- Holds the outer race of a large, open ball bearing in the housing of a vacuum robot's arm.
- Datum: the bearing's axis and the race's front face.
- Race: outside Ø139.7, inner edge Ø135.3. Its face stands 0.2 mm proud of the housing's.
- Housing: round boss, outside Ø157, with eight M3 threads, 6.5 mm deep, evenly spaced on Ø151.
- A ring of Ø129 on the inner race turns inside this one and must stay clear.
- Room in front of the race: 7 mm, screw heads included.
- Load: 21 N m of tilt on the bearing, about 160 N as a couple across its Ø133 ball circle.
- High vacuum, up to 70 °C; the housing is aluminium.
- 200 a year.

The ring has to press firmly on the race. Because the race stands 0.2 mm proud, a flat face does this without a step: it meets the race first.

It doesn't stay off the boss, though. The screws pull about 6 mm outside the race and tip the ring, so at about 70 N a screw its outer edge comes to rest on the boss. From there the race gets only a third of what the screws add. At 0.5 N m, or about 800 N a screw, that still leaves it some 300 N from each, 2.4 kN in all. To keep the race from lifting under the tilt takes 4 × 21 / 0.133, about 630 N.

I make the bore Ø136. That covers 1.85 mm of the race's width, stays outside its Ø135.3 inner edge, and leaves 3.5 mm to the turning ring. The outside is Ø157, flush with the boss.

At 3 mm thick, with M3 cap heads 3 mm high, it takes 6 of the 7 mm allowed. The 160 N is small when shared among eight screws, so strength doesn't ask for more. Eight 3.4 mm holes on Ø151 keep the pressure even round a thin race.

Aluminium 6061-T6 grows with the housing when warm. The ring is turned from tube, which wastes far less than plate, and then drilled. The front edges are broken by 0.3 mm.

CAD program (CadQuery, mm):

```python
"""Outer clamp ring. The bearing's axis is z; the ring's front face is z = 0, and its back, z = 3, lies on the race's front face."""

import cadquery as cq

EDGE = 0.3
M3 = 3
CLEAR = {M3: 3.4}
BIG_R = 78.5
CLAMP_T, CLAMP_SCREWS = 3, 8
OUTER_CLAMP_ID, OUTER_BC = 136, 151


def ring_section(outside, inside, height):
    """A plain ring, its edges broken on the side z = 0."""
    return (
        cq.Workplane("XY")
        .circle(outside / 2)
        .circle(inside / 2)
        .extrude(height)
        .faces("<Z")
        .edges()
        .chamfer(EDGE)
    )


ring = (
    ring_section(2 * BIG_R, OUTER_CLAMP_ID, CLAMP_T)
    .faces(">Z")
    .workplane(origin=(0, 0, 0))
    .polarArray(OUTER_BC / 2, 0, 360, CLAMP_SCREWS)
    .hole(CLEAR[M3])
)

result = ring
```
